A hose boom turns on a swivel that is screwed onto the 3 mm aluminium lid of a cleaning robot. The lid alone would flex and leak at its foam seal, so it needs support underneath.

Datum: swivel axis at the lid's underside; mm.

- The boom puts 53 N m into the swivel's foot, in any direction.
- Four M5 screws hold the foot through the lid at (±27.8, 28.8 ahead) and (±35.3, 18.8 behind). They need threads below, and must not crush anything when tightened.
- The foam seal's inner edges are 151 to the left and 181 to the right.
- Instruments begin 41 ahead.
- A lengthwise box under the lid, 100 wide and 18 deep, starts 34 behind the axis and must be joined.
- 40 is free below the lid.
- Damp air; 300 a year.

An open rib would resist bending but twist easily, and the boom loads the lid both ways. I use a shallow tray of 1.5 mm 5052-H32, 310 × 74 mm, laser-cut and folded up on four sides. Welded under the lid it makes a closed box.

It is 18 mm deep, level with the lengthwise box, and stops short of the seal on both sides. Its front wall stands only 1 mm behind the instruments, too near for a weld bead, so the seam there is stitched and leaves them clear. If the whole 53 N m bends it across, floor and lid pull against each other with 53 / 0.01875 = 2.8 kN. The floor, less two screw holes, has 90 mm², so it sees about 32 MPa.

The four 7.1 mm holes take pressed-in M5 standoffs as long as the box is deep. They give the screws their threads, and their upper ends bear against the lid. The clamping force stays between them and the screw heads and never reaches the floor, so the box isn't squeezed flat. Small gaps at the folded corners let the box breathe.

The part in OpenSCAD (millimetres):

```openscad
// Lid stiffener. Welded under the lid, it closes a box that takes the boom's moment across.
// The origin is the middle of the tray's underside, 18 below the lid's; the swivel's axis lies 15 to the left of it and 3 behind

$fn = 96;
eps = 0.01;

SKIN = 1.5;
STANDOFF_HOLE = 7.1;
SIDES = [1, -1];  // right, left
STIFFENER = [310, 74];
STIFFENER_Y = 213;
STIFFENER_H = 18;
SWIVEL_AT = [-15, 210];
SWIVEL_SCREWS = [for (a = [46, -28], s = SIDES) [s * 40 * cos(a), 40 * sin(a)]];
LID_SWIVEL_SCREWS = [for (p = SWIVEL_SCREWS) SWIVEL_AT + p];

RELIEF = 1;        // the bend stops this far short of the floor's corners
EAR = SKIN - 0.4;  // the wall above it runs this far past them

function arc(r, centre, from, to, steps = $fn / 4) =
    [for (i = [0:steps]) let (a = from + (to - from) * i / steps) centre + r * [cos(a), sin(a)]];

// The section of a bent strip, t thick, with an inside radius of t; the bend starts at x = 0.
module folded(height, t) {
    polygon(concat(
        [[-t / 2, 0]],
        arc(2 * t, [0, 2 * t], -90, 0),
        [[2 * t, height], [t, height]],
        arc(t, [0, 2 * t], 0, -90),
        [[-t / 2, t]]
    ));
}

// A wall on the right edge of a floor, length long.
module wall(length, height, t) {
    rotate([90, 0, 0]) {
        linear_extrude(length - 2 * RELIEF, center = true)
            folded(height, t);
        linear_extrude(length + 2 * EAR, center = true)
            translate([t, 2.5 * t])
                square([t, height - 2.5 * t]);
    }
}

// A tray on z = 0 with a wall on each side.
module fold_up(size, height, t) {
    floor_size = size - 4 * t * [1, 1];

    linear_extrude(t)
        square(floor_size, center = true);
    for (a = [0, 180]) {
        rotate(a)
            translate([floor_size.x / 2, 0, 0])
                wall(floor_size.y, height, t);
        rotate(a + 90)
            translate([floor_size.y / 2, 0, 0])
                wall(floor_size.x, height, t);
    }
}

difference() {
    fold_up(STIFFENER, STIFFENER_H, SKIN);
    for (p = LID_SWIVEL_SCREWS)
        translate([p.x, p.y - STIFFENER_Y, -eps])
            cylinder(d = STANDOFF_HOLE, h = SKIN + 2 * eps);
}
```
